At the front of a welding torch's neck, an insulating bush must sit firmly round the live copper parts. Please design the piece that joins it to the neck's jacket. The jacket is a 12 mm stainless tube; its front end is the datum, and its bend begins 16 mm behind it. The bush is 14 mm in diameter and 14 mm long, and enters from the front. Its 20 mm collar has to rest 15 mm ahead of the datum, where the gas nozzle is screwed home against it. A crash puts about 20 N sideways on the nozzle's end, 53 mm ahead of the collar. Spatter and arc heat reach the place. We build 150 torches a year, with one such piece each.

The piece is a short stepped ring, turned from stainless 304 so that it can be silver-soldered to the jacket and stand the heat.

It is 23 mm long. The rear 8 mm have a 12.1 mm bore, a close solder gap round the jacket, and end 8 mm short of the bend, so the tube stays straight inside. The front 15 mm are bored to 13.92 mm, which makes the 14 mm bush a press fit. The bush is 1 mm shorter than its seat, so its collar comes to rest on the front face before its end meets the jacket.

An outside of 16 mm leaves about 1 mm of wall round the bush, plenty for the bending moment at its root, 20 N × 68 mm = 1.4 N·m. The rear edge is bevelled. The mouth of the front bore has a chamfer of 0.3 mm at 45°, because a sharp edge would shave the bush, which is 0.08 mm larger; that leaves a face 0.7 mm wide for the collar.

CAD program (FreeCAD, mm):

```python
"""Neck sleeve. z points forward along the jacket, whose front end, the datum, lies at z = 26."""

import FreeCAD as App
import Part
from FreeCAD import Vector

PLASTIC_FIT = 0.08
NECK_D = 12
NECK_TAIL = 26
SOLDER_GAP = 0.1
NECK_BUSH, NECK_COLLAR = (10, 14, 15), (20, 1, 17)  # the bush's bore, diameter and length with its collar; the collar's diameter and thickness, and its diameter at the neck's other end, which is not used here
NECK_SLEEVE_START = 18
NECK_SLEEVE_D = 16
NOZZLE_START = 42
SMALL_LEAD_IN = 0.3  # the chamfer that leads the bush into its bore


def turned(profile):
    """A profile of (radius, z) corners revolved about z."""
    points = [Vector(r, 0, z) for r, z in profile]
    face = Part.Face(Part.makePolygon(points + points[:1]))
    return face.revolve(Vector(0, 0, 0), Vector(0, 0, 1), 360)


BUSH_SEAT = NECK_BUSH[1] - PLASTIC_FIT
NECK_SOCKET = NECK_D + SOLDER_GAP
NECK_SLEEVE_END = NOZZLE_START - NECK_COLLAR[1]
NECK_SLEEVE = [
    (NECK_SOCKET / 2, NECK_SLEEVE_START),
    (NECK_SLEEVE_D / 2 - 0.5, NECK_SLEEVE_START),
    (NECK_SLEEVE_D / 2, NECK_SLEEVE_START + 1),
    (NECK_SLEEVE_D / 2, NECK_SLEEVE_END),
    (BUSH_SEAT / 2 + SMALL_LEAD_IN, NECK_SLEEVE_END),
    (BUSH_SEAT / 2, NECK_SLEEVE_END - SMALL_LEAD_IN),
    (BUSH_SEAT / 2, NECK_TAIL),
    (NECK_SOCKET / 2, NECK_TAIL),
]

result = turned(NECK_SLEEVE)
Part.show(result)
```
